- Joins two folding blades to a drone's motor. Datum: the motor's flat top, 48 mm across; x along the open blades.
- The shaft's head, just under 16 mm across, stands 3 mm out of that top and centres the part. The top has M3 threads at x = ±8, y = ±17.5.
- Each blade turns about an M6 bolt at x = ±34. Its root is 26 mm wide, rounded about the bolt, and ends 12.5 mm behind it. Root, washers and spring need a 13.3 mm gap.
- A flat 3 mm plate closes the gap from above. The bolts, M6 × 25, come down through it and end in this part.
- The blades fold 90° either way and must stop there.
- At full speed each blade pulls 2.4 kN outward; the pair lifts 175 N and takes 6.8 N m.
- Outdoors, in spray. Yearly need: 1,800.

Two arms, a middle block and several bores on parallel axes suit milling from one side. 6061-T6 is light and holds threads well enough for the bolts.

The arms are 9 mm thick and 26 mm wide, rounded like the blades' roots. Across the bolt hole, 20 × 9 = 180 mm² remain; if an arm took the whole 2.4 kN, that would be 13 MPa in tension. The bolt has nearly 9 mm of thread.

The middle block rises to 22.3 mm, 13.3 mm above the arms, and carries the top plate at the right height. It reaches to x = ±20.7. A blade folded by 90° has its flank at 34 - 13 = 21 mm, so it passes by 0.3 mm and then comes to rest on the block.

A 16 mm bore fits over the shaft's head. The base widens to 48 mm round the four 3.4 mm screw holes, which lie beside the block, where a key reaches them from above. Each screw carries 175 / 4 = 44 N of lift.

The model, in FreeCAD:

```python
"""Propeller hub. The block between the blades carries the top plate and stops the folded blades."""

import math

import FreeCAD as App
import Part
from FreeCAD import Vector

CLEAR = {2.5: 2.9, 3: 3.4, 4: 4.5, 5: 5.5, 6: 6.6}
SHAFT_HEAD = (16, 3)
HUB_D, HUB_W, HUB_ARM_T, HUB_BLOCK, BLADE_PIVOT = 48, 26, 9, 20.7, 34
HUB_SCREWS = [(x, y) for x in (-8, 8) for y in (-17.5, 17.5)]
ROOT_T, THRUST_T = 11, 0.5  # a thrust washer lies on each side of the root
BLADE_SHIM = (10.2, 22, 0.5)  # it spreads the spring's force over the upper washer
BLADE_SPRING_ROOM = 0.8
PIVOT_BUSH = (6.1, 10, ROOT_T + 2 * THRUST_T + BLADE_SHIM[2] + BLADE_SPRING_ROOM)  # the M6 bolt clamps it solid
HUB_H = HUB_ARM_T + PIVOT_BUSH[2]


def hub_outline():
    r, w, fillet = HUB_D / 2, HUB_W / 2, 6
    # centre of the fillet between the arm's side and the round middle
    cy = w + fillet
    cx = math.sqrt((r + fillet) ** 2 - cy ** 2)
    tx, ty = cx * r / (r + fillet), cy * r / (r + fillet)
    # middle of the fillet's arc
    dx, dy = -cx / (r + fillet), -cy / (r + fillet) - 1
    mx = cx + fillet * dx / math.hypot(dx, dy)
    my = cy + fillet * dy / math.hypot(dx, dy)

    half = [
        Part.Arc(Vector(BLADE_PIVOT, -w, 0), Vector(BLADE_PIVOT + w, 0, 0), Vector(BLADE_PIVOT, w, 0)).toShape(),
        Part.LineSegment(Vector(BLADE_PIVOT, w, 0), Vector(cx, w, 0)).toShape(),
        Part.Arc(Vector(cx, w, 0), Vector(mx, my, 0), Vector(tx, ty, 0)).toShape(),
        Part.Arc(Vector(tx, ty, 0), Vector(0, r, 0), Vector(-tx, ty, 0)).toShape(),
        Part.Arc(Vector(-tx, ty, 0), Vector(-mx, my, 0), Vector(-cx, w, 0)).toShape(),
        Part.LineSegment(Vector(-cx, w, 0), Vector(-BLADE_PIVOT, w, 0)).toShape(),
    ]
    other_half = [e.rotated(Vector(0, 0, 0), Vector(0, 0, 1), 180) for e in half]
    return Part.Face(Part.Wire(half + other_half))


part = hub_outline().extrude(Vector(0, 0, HUB_ARM_T))
block = Part.makeBox(2 * HUB_BLOCK, HUB_W, HUB_H, Vector(-HUB_BLOCK, -HUB_W / 2, 0))
part = part.fuse(block).removeSplitter()

holes = [Part.makeCylinder(SHAFT_HEAD[0] / 2, HUB_H)]
for x, y in HUB_SCREWS:
    holes.append(Part.makeCylinder(CLEAR[3] / 2, HUB_ARM_T, Vector(x, y, 0)))
for x in (-BLADE_PIVOT, BLADE_PIVOT):
    holes.append(Part.makeCylinder(3, HUB_ARM_T, Vector(x, 0, 0)))

result = part.cut(holes).removeSplitter()
Part.show(result)
```
